Design the fan wheel of a battery robot vacuum. It should move 2 l/s at 340 Pa at 8,000 rpm, turning clockwise from above, with 0.0019 N m from the motor; running free, the motor reaches 12,000 rpm.

Heights are from the motor's face, upward. The 2 mm shaft ends at 8 and is knurled from 3.5 to 6.5. The motor hangs in a cap of radius 14 whose top is at 1.6; two screw heads on it reach 3.2, within radius 10.5. The cap's feet reach radius 20 and end at -8.5. Air comes from above through a hole of radius 21 in a cover whose underside is at 4.7; a finger guard begins at 9.7. The nearest wall of the spiral housing is 34.5 from the axis.

Fine dust passes the filter. Volume is 100,000 a year.

The motor stands in the middle of the wheel, so the wheel is a dome over it. The dome's underside clears the screw heads by 0.7 mm. Below, a back plate of radius 29 passes 0.8 mm over the cap's feet.

That radius gives a tip speed of 24 m/s at 8,000 rpm and leaves about 5.5 mm to the nearest wall. Fifteen blades start near the edge of the inlet hole and curve backward by 25°, which limits the power drawn when the flow rises. They are 9.9 mm high and run 1.2 mm under the cover. Flow and pressure are still to be measured.

The wheel is open on top, so it comes out of a plain two-part mould. ABS is light and strong enough: at 12,000 rpm the rim stress is about 1050 x 36.4² = 1.4 MPa. The hub is pressed on the shaft with a 1.97 mm bore and covers the whole knurl.

The model, in CadQuery:

```python
"""Impeller. A dome over the motor, a back plate and blades that curve backward; it turns clockwise from above, and is meant to give 300 Pa at 2.3 l/s and 340 Pa at 2 l/s,
which slot, filter, ducts and grille use up (50, 220, 30 and 40 Pa). z = 0 is the ground under the robot; the motor's face is at z = 25.3."""

import math
import cadquery as cq

DRAFT = 0.6
THIN = 1.6  # top of the motor's cap, which lies on the motor's face
GRIP = 0.03  # press fits on steel, on the diameter; a knurl bites 0.2 more
MOTOR_SHAFT_D = 2
MOTOR_SHAFT_L = 8
IMPELLER_R = 29
BLADES = 15
BLADE_SWEEP = 25
BLADE_T = 1.3
EYE_R = 21
Z_FAN_MOTOR = 25.3
Z_IMPELLER, Z_BLADES, Z_DOME, DOME_R = 17.6, 28.8, 30.5, 16.4


def polar(r, angle):
    return r * math.cos(math.radians(angle)), r * math.sin(math.radians(angle))


def turned(*profile):
    """A body of revolution about z, from points (r, z); a third number rounds that corner."""
    points = [point[:2] for point in profile]
    section = cq.Sketch().polygon(points + points[:1])
    for r, z, *radius in profile:
        if radius:
            section = section.reset().vertices(cq.selectors.NearestToPointSelector((r, z, 0))).fillet(radius[0])
    return cq.Workplane("XZ").placeSketch(section.reset()).revolve(360, (0, 0, 0), (0, 1, 0))


t, bore = BLADE_T, (MOTOR_SHAFT_D - GRIP) / 2
hub_foot, hub_top = Z_FAN_MOTOR + THIN + 0.8, Z_FAN_MOTOR + MOTOR_SHAFT_L - 0.3

# the blade's centre line, and the same arc moved half a thickness to either side
line = [cq.Vector(*polar(EYE_R - 1, 0)), cq.Vector(*polar((EYE_R + IMPELLER_R) / 2 - 1.4, BLADE_SWEEP / 2)), cq.Vector(*polar(IMPELLER_R - 0.9, BLADE_SWEEP))]
arc = cq.Edge.makeThreePointArc(*line)
centre, radius = arc.arcCenter(), arc.radius()
near, far = [[(centre + (p - centre) * (1 + side * t / 2 / radius)).toTuple()[:2] for p in line] for side in (-1, 1)]
blade = (
    cq.Workplane("XY", origin=(0, 0, Z_IMPELLER + t))
    .moveTo(*far[0])
    .threePointArc(far[1], far[2])
    .tangentArcPoint(near[2], relative=False)
    .threePointArc(near[1], near[0])
    .tangentArcPoint(far[0], relative=False)
    .close()
    .extrude(Z_BLADES - Z_IMPELLER - t, taper=DRAFT)
)

impeller = turned((bore, hub_foot), (bore + 1.6, hub_foot), (bore + 1.8, Z_DOME - t), (DOME_R - t - 0.15, Z_DOME - t, 1.7), (DOME_R - t, Z_IMPELLER), (IMPELLER_R, Z_IMPELLER),
                  (IMPELLER_R, Z_IMPELLER + t), (DOME_R, Z_IMPELLER + t, 1.5), (DOME_R - 0.15, Z_DOME, 3), (bore + 1.8, Z_DOME, 1), (bore + 1.6, hub_top), (bore, hub_top))
for i in range(BLADES):
    impeller = impeller.union(blade.rotate((0, 0, 0), (0, 0, 1), i * 360 / BLADES))

result = impeller
```
